Running on a steel screw Tr 80 × 10, this nut draws the jaw of a coil clamp shut with 200 kN and then stands under as much as 430 kN; driven against the opening stop, it pushes the other way with up to 260 kN. It sits in a 50 mm plate with a 110 mm bore and four M12 threads on a 142 mm circle, at 45° to the vertical, welded into the jaw before the screw is fitted, so the bore may be slightly off the screw's axis; the pull is toward the plate from its outer face. Beyond that face there is 60 mm to the beam's end with the jaw open, between beam walls 202 mm apart, and on the other side 180 mm measured from the same face, between gussets 132 mm apart; a grease gun can reach it only from below, 15 mm outside the outer face, and 12 are needed a year.

I put the flange on the plate's outer face, so the closing pull presses it home and the bolts carry only the opening force, at most 65 kN each, which takes grade 10.9. Bare bolt heads would then press on the bronze round their holes with 880 MPa and sink in. Each gets a hardened steel washer, 24 mm across and 2.5 thick, which brings that down to 210 MPa. Bolts M12 × 50 then reach 17.5 mm into the plate's threads. The flange is 170 mm across and 30 thick, which with its washers and bolt heads fits the 60 mm.

The body is 109 mm in a 110 mm bore. It can shift half a millimetre any way and find the screw's axis before the bolts are tightened.

Flange and body together are 150 mm long. Both ends are countersunk past the thread's root, so it starts without a feather edge, and 137 mm of full thread remains, or 13.7 turns. Each turn bears on a ring from 70 to 80 mm, 1,178 mm². That makes 12 MPa while turning and 27 MPa at rest, which suits phosphor bronze on steel.

It is turned from bronze tube. A threaded hole for a nipple runs through the flange's rim to the thread, and faces down.

The model, in build123d:

```python
"""Screw nut. It floats in its plate, and finds the screw's axis before its bolts are tightened.

Drawn on end: the plate's outer face is at z = 0, the body points along +z, and -x is down in the clamp.
"""

import cmath
import math
from build123d import *

LEAD_IN = 1
SCREW_D = 80
SCREW_LEAD = 10
SCREW_TURN = -30
SIDE_PLAY = 0.5
NUT_D = 110
NUT_L = 120
NUT_FLANGE_D = 170
NUT_FLANGE_T = 30
NUT_PCD = 142
COARSE = {4: 0.7, 5: 0.8, 6: 1, 8: 1.25, 10: 1.5, 12: 1.75, 16: 2}
TAP_DRILL = {4: 3.3, 6: 5, 8: 6.8, 10: 8.5, 12: 10.2, 16: 14}
CLEAR = {4: 4.5, 5: 5.5, 6: 6.6, 8: 9, 10: 11, 12: 13.5, 16: 17.5}


def way(degrees):
    return cmath.rect(1, math.radians(degrees))


def xy(point):
    return point.real, point.imag


AXES = {"+Z": ((1, 0, 0), (0, 0, 1)), "-Z": ((1, 0, 0), (0, 0, -1)), "-Y": ((1, 0, 0), (0, -1, 0)), "+Y": ((1, 0, 0), (0, 1, 0)), "+X": ((0, 1, 0), (1, 0, 0)), "-X": ((0, -1, 0), (-1, 0, 0))}


def at(x, y, z, axis="+Z", turn=0):
    """A place whose own z points along the axis, turned about it."""
    return Location(Plane((x, y, z), *AXES[axis])) * Rot(0, 0, turn)


def radial(d, z, turn=0):
    """A place on a cylinder about z, pointing outward."""
    return Rot(0, 0, turn) * at(d / 2, 0, z, "+X")


def ring(pcd, count, first=0):
    return [xy(pcd / 2 * way(first + 360 * k / count)) for k in range(count)]


DOWN = (Align.CENTER, Align.CENTER, Align.MAX)


def turned(start, outside, inside=(), edge=LEAD_IN, mode=Mode.ADD):
    """Revolves steps (diameter, up to z) about z, with a chamfer on every outer corner."""
    def stairs(steps):
        return [complex(d / 2, z) for (d, end), begin in zip(steps, [start, *(z for _, z in steps)]) for z in (begin, end)]

    corners = stairs(outside) + stairs(inside or [(0, outside[-1][1])])[::-1]
    outline = []
    for before, corner, after in zip(corners[-1:] + corners, corners, corners[1:] + corners):
        come, go = corner - before, after - corner
        size = min(edge, 0.4 * abs(come), 0.4 * abs(go))
        outer = size and corner.real and (come.conjugate() * go).imag > 0
        outline += [corner - size * come / abs(come), corner + size * go / abs(go)] if outer else [corner]
    with BuildSketch(Plane.XZ) as sketch:
        Polygon(*map(xy, outline), align=None)
    revolve(sketch.sketch, Axis.Z, mode=mode)


def drilled(places, d, depth):
    with Locations(*places):
        Cylinder(d / 2, depth, align=DOWN, mode=Mode.SUBTRACT)


def tapped(places, d, depth, drill_depth=None):
    """The thread, and the tap drill three pitches deeper unless it goes right through."""
    drilled(places, d, depth)
    drilled(places, TAP_DRILL[d], drill_depth or depth + 3 * COARSE[d])


def sunk(places, d, mouth, depth):
    drilled(places, d, depth)
    with Locations(*places):
        Cone(d / 2, mouth / 2, (mouth - d) / 2, align=DOWN, mode=Mode.SUBTRACT)


NUT_BORE = SCREW_D - SCREW_LEAD
NUT_ROOT = SCREW_D + 1
THREAD_TIP = 3.7
THREAD_ANGLE = 30
NUT_MOUTH = NUT_ROOT + 2 * LEAD_IN  # both ends are countersunk past the thread's root, so that it starts without a feather edge
NUT_PHASE, NUT_NIPPLE = SCREW_LEAD * (180 - SCREW_TURN) / 360, radial(NUT_FLANGE_D, -NUT_FLANGE_T / 2, 180)


def trapezoidal_thread(root, z0, z1, phase=0, inside=False):
    """Cuts a right-hand groove whose middle crosses +x at every whole lead from z = phase."""
    rise = -6.5 if inside else 6.5
    mouth = THREAD_TIP / 2 + abs(rise) * math.tan(math.radians(THREAD_ANGLE / 2))
    with BuildSketch(Plane.XZ) as section:
        Polygon((root / 2, -THREAD_TIP / 2), (root / 2 + rise, -mouth), (root / 2 + rise, mouth), (root / 2, THREAD_TIP / 2), align=None)
    turn = sweep(section.sketch, Edge.make_helix(SCREW_LEAD, SCREW_LEAD, root / 2), is_frenet=True, mode=Mode.PRIVATE)
    with Locations(*((0, 0, phase + k * SCREW_LEAD) for k in range(round((z0 - phase) / SCREW_LEAD) - 1, round((z1 - phase) / SCREW_LEAD) + 1))):
        add(turn, mode=Mode.SUBTRACT)


threaded = True

with BuildPart() as part:
    turned(-NUT_FLANGE_T, [(NUT_FLANGE_D, 0), (NUT_D - 2 * SIDE_PLAY, NUT_L)], [(NUT_BORE, NUT_L)])
    sunk([at(0, 0, NUT_L), at(0, 0, -NUT_FLANGE_T, "-Z")], NUT_BORE, NUT_MOUTH, SCREW_LEAD)
    if threaded:
        trapezoidal_thread(NUT_ROOT, -NUT_FLANGE_T, NUT_L, NUT_PHASE, inside=True)
    drilled([(x, y, 0) for x, y in ring(NUT_PCD, 4, 45)], CLEAR[12], NUT_FLANGE_T)  # a hardened washer, 24 across, goes under each bolt's head
    tapped([NUT_NIPPLE], 10, 12, NUT_FLANGE_D / 2)

result = part.part
```
